Four thrusters drive our underwater robot forward, and each hangs beside an upright frame post. Design the piece between thruster and post; we need four a year.

Datum is the thruster's horizontal axis, at the rear face of its 45 mm motor housing. Behind that face runs a plain neck 30 mm across, free for 47 mm. The propeller and its nozzle, which follow, come off, so that a ring can be slid on from the rear. The post's flat face is 33 mm to the side of the axis. It spans the first 20 mm of the neck, and the post is 20 mm deep. Two 5.5 mm holes go through the post on its centreline, 9 mm above and 9 mm below the axis.

The thrust is 22 N, forward or back. The thruster must come off without disturbing the post, and its neck must not be marked or drilled. Everything works in silty fresh water.

The neck may not be drilled, so it is held by friction in a split ring. At a friction of 0.15, 22 N needs about 150 N of grip, and one M4 screw gives far more.

The ring has a 4 mm wall around the 30 mm bore. Its lugs carry the screw 24 mm from the axis, on the side away from the post, where a key reaches it. The slit is 1.5 mm and is cut last, so that the bore is machined in a closed ring.

The foot is 30 mm high for the two bolts and 20 mm thick, to cover the post's whole face. The thrust makes 22 × 33 = 0.73 N m there. Over the 10 mm from bolt line to edge that is 36 N a bolt. The M5 threads are tapped 11.5 mm into the foot, so the bolts come through the post and need no nuts. Milled 6061 plate suits four pieces; the 4 mm fillets suit an end mill.

The model, in CadQuery:

```python
"""Surge clamp. Z is the thruster's axis, forward, and X is upright; z = 0 is the clamp's rear face, 20 mm behind the motor housing's."""

import math
import cadquery as cq

PITCH = {3: 0.5, 4: 0.7, 5: 0.8, 6: 1, 10: 1, 16: 1.5}
CLEAR = {3: 3.4, 4: 4.5, 5: 5.5}
HALF = 10
STATION_Y = 343
SURGE_Y = 300
NECK_D = 30
CLAMP_WALL, CLAMP_LUG, CLAMP_LUG_W, CLAMP_SLIT, CLAMP_FILLET = 4, 11, 16, 1.5, 4

bore, reach, foot, t = NECK_D, STATION_Y - HALF - SURGE_Y, 30, 20
bolts = [(-9, 10), (9, 10)]
outer = bore / 2 + CLAMP_WALL
pinch_y = outer + CLAMP_LUG / 2 - 0.5


def tapped(at, screw, length):
    """A tapped hole toward +Y; it is drilled two pitches deeper and ends in the drill's point."""
    d = screw - PITCH[screw]
    depth = length + 2 * PITCH[screw]
    return (
        cq.Workplane("XY", origin=at)
        .polyline([
            (0, 0),
            (screw / 2, 0),
            (screw / 2, length),
            (d / 2, length),
            (d / 2, depth),
            (0, depth + 0.3 * d),
        ])
        .close()
        .revolve(360, (0, 0), (0, 1))
    )


def on_ring(edge):
    c = edge.Center()
    return abs(math.hypot(c.x, c.y) - outer) < 0.01 and abs(c.y) > 1


# A ring about the origin, its foot toward -Y and its pinch lug toward +Y.
part = (
    cq.Workplane("XY")
    .circle(outer)
    .extrude(t)
    .union(cq.Workplane("XY").center(0, -reach / 2).rect(foot, reach).extrude(t))
    .union(
        cq.Workplane("XY")
        .center(0, (outer + CLAMP_LUG) / 2)
        .rect(CLAMP_LUG_W, outer + CLAMP_LUG)
        .extrude(t)
    )
    .edges("|Z")
    .filter(on_ring)
    .fillet(CLAMP_FILLET)
)

part = part.cut(cq.Workplane("XY").circle(bore / 2 + 0.02).extrude(t))
part = part.cut(
    cq.Workplane("XY").box(CLAMP_SLIT, 2 * bore, t, centered=(True, False, False))
)

# The pinch screw: clearance on the +X side of the slit, thread on the other.
pinch = cq.Workplane("YZ", origin=(0, pinch_y, t / 2))
part = part.cut(pinch.circle(CLEAR[4] / 2).extrude(CLAMP_LUG_W / 2))
part = part.cut(pinch.circle(4 / 2).extrude(-CLAMP_LUG_W / 2))

for u, z in bolts:
    part = part.cut(tapped((u, -reach, z), 5, 11.5))

result = part
```
